- Joins shaft, magnet ring and propeller in a small outrunner motor; 80,000 a year.
- Datum: the propeller hub's end face, z toward the stator, mm.
- Shaft: a seat 2.02 across, pressed in from the stator's side until its shoulder meets this part at z 1.9.
- Magnet ring: steel, 13.8 outside, 12.8 inside, pressed on, with its end at z 0.8.
- Magnets: fourteen arcs, 2.33 wide and 0.55 thick, against the ring's bore. They start at z 1.3 and must be evenly spaced.
- Coils reach down to z 1.65 between radii 3.2 and 4.9, and need cooling air.
- Loads: 7.3 mN m of torque, 1.1 N of thrust toward the stator, 84,000 rpm at most.

Steel here would short-circuit the magnets' ends, so the cap is aluminium 7075, light and strong enough for thin spokes.

The floor is 0.8 thick and ends at z 1.3, which keeps it 0.35 from the coils. Six vents of 2.8 on an 8 mm circle let air through to them and leave spokes 1.2 wide.

Even spacing matters for balance, so the cap does it instead of a fixture. A rim 0.5 high stands on the floor, with fourteen slots 2.36 wide that take the magnets with about 0.03 play.

The rim and the floor's edge beside it form the spigot for the ring: 12.83 across, 0.03 tight. The hub is 4 across with a 2.00 bore, 0.02 tight on the shaft.

Hub, spigot and bore are turned in one chucking so that they run true. Slots and vents are milled before the cap is parted from the bar.

CAD program (build123d, mm):

```python
"""Bell cap. The brief's z 0, the propeller hub's end face, is at z 22.6 here (HUB_Z1); z points toward the stator in both."""

from build123d import *

UP = (Align.CENTER, Align.CENTER, Align.MIN)
HUB_Z1 = 22.6
LEAD_IN = 0.15  # on seats and spigots
RING_TIGHT = 0.03
BELL_D, BELL_BORE, BELL_Z0, BELL_Z1, BELL_EDGE = 13.8, 12.8, 23.1, 27.4, 0.2
CAP_T, CAP_RIM, CAP_HUB, CAP_TOP, CAP_BORE = 0.8, 0.3, 4, 24.5, 2
VENTS, VENT_D, VENT_PCD = 6, 2.8, 8
MAGNETS = 14
COMB_BORE, COMB_H, COMB_SLOT = 11.8, 0.5, 2.36  # a toothed rim on the cap spaces the magnets


def cap_profile():
    """The bell cap's half section as turned, from the bore on the propeller's side round to the bore on the stator's side."""
    seat, comb, lip = BELL_Z0 + CAP_RIM, BELL_Z0 + CAP_T + COMB_H, (BELL_BORE + RING_TIGHT) / 2
    return [(CAP_BORE / 2, HUB_Z1), (CAP_HUB / 2, HUB_Z1), (CAP_HUB / 2, BELL_Z0), (BELL_D / 2 - BELL_EDGE, BELL_Z0), (BELL_D / 2, BELL_Z0 + BELL_EDGE), (BELL_D / 2, seat),
            (lip, seat), (lip, comb - LEAD_IN), (lip - LEAD_IN, comb), (CAP_HUB / 2, comb), (CAP_HUB / 2, CAP_TOP), (CAP_BORE / 2 + LEAD_IN, CAP_TOP), (CAP_BORE / 2, CAP_TOP - LEAD_IN)]


with BuildPart() as cap:
    with BuildSketch(Plane.XZ):
        Polygon(*cap_profile(), align=None)
    revolve(axis=Axis.Z)
    with BuildSketch(Plane.XY.offset(BELL_Z0 + CAP_T)):
        Circle(COMB_BORE / 2)
        with PolarLocations(COMB_BORE / 2, MAGNETS):
            Rectangle(2, COMB_SLOT)
        Circle(CAP_HUB / 2, mode=Mode.SUBTRACT)
    extrude(amount=COMB_H, mode=Mode.SUBTRACT)
    with PolarLocations(VENT_PCD / 2, VENTS):
        Cylinder(VENT_D / 2, BELL_Z1, align=UP, mode=Mode.SUBTRACT)

result = cap.part
```
